A laser scanner, 76 mm across, 41 high and 0.19 kg, needs a stand on the flat front foot of a robot's mast. Its base has three M3 threads at 18 mm radius, at 0, 120 and 240 degrees. The lower edge of its beam is 25 mm above that base and must clear an in-line cable plug, which stands up to 45 mm above the foot beside the stand. The foot is 3 mm sheet; three countersunk M4 screws come up through it at 27 mm radius, at 90, 210 and 330 degrees, and reach 7 mm beyond it. The robot brakes at no more than 2 m/s². Indoor use, wiped daily, 20 a year.

The load is trifling, so height and screw access set the shape. At 42 mm high, the stand lifts the beam's lower edge to 67 mm, 22 above the plug.

It is an upturned cup, 68 mm across, with walls and top 3 mm thick. At 68 it hides under the scanner's edge. The scanner's M3 screws go in from the open underside before the stand is mounted. Three bosses of 12 mm run down inside the wall and take M4 threaded inserts in 5 mm holes, 10 deep, for the screws from the foot.

Twenty a year don't justify a mould, so it is sintered from PA12 powder. That process needs no supports inside the cup. The scanner's seat faces down in the build.

CAD program (CadQuery, mm):

```python
"""Scanner pedestal."""

import math
import cadquery as cq


def polar(r, angle):
    return r * math.cos(math.radians(angle)), r * math.sin(math.radians(angle))


CLEAR = {2.5: 2.9, 3: 3.4, 4: 4.5, 5: 5.5, 6: 6.6}
PEDESTAL_D, PEDESTAL_H, PEDESTAL_WALL = 68, 42, 3
PEDESTAL_SCREW_R, LIDAR_SCREW_R = 27, 18
PEDESTAL_SCREWS = [polar(PEDESTAL_SCREW_R, a) for a in (90, 210, 330)]
LIDAR_SCREWS = [polar(LIDAR_SCREW_R, a) for a in (0, 120, 240)]


posts = cq.Workplane("XY").pushPoints(PEDESTAL_SCREWS).circle(6).extrude(PEDESTAL_H)
cavity = (
    cq.Workplane("XY")
    .circle(PEDESTAL_D / 2 - PEDESTAL_WALL)
    .extrude(PEDESTAL_H - PEDESTAL_WALL)
    .cut(posts)
)
screw_holes = cq.Workplane("XY").pushPoints(PEDESTAL_SCREWS).circle(2.5).extrude(10)

pedestal = (
    cq.Workplane("XY")
    .circle(PEDESTAL_D / 2)
    .extrude(PEDESTAL_H)
    .cut(cavity)
    .cut(screw_holes)
    .faces(">Z")
    .workplane(origin=(0, 0, PEDESTAL_H))
    .pushPoints(LIDAR_SCREWS)
    .hole(CLEAR[3])
)

result = pedestal
```
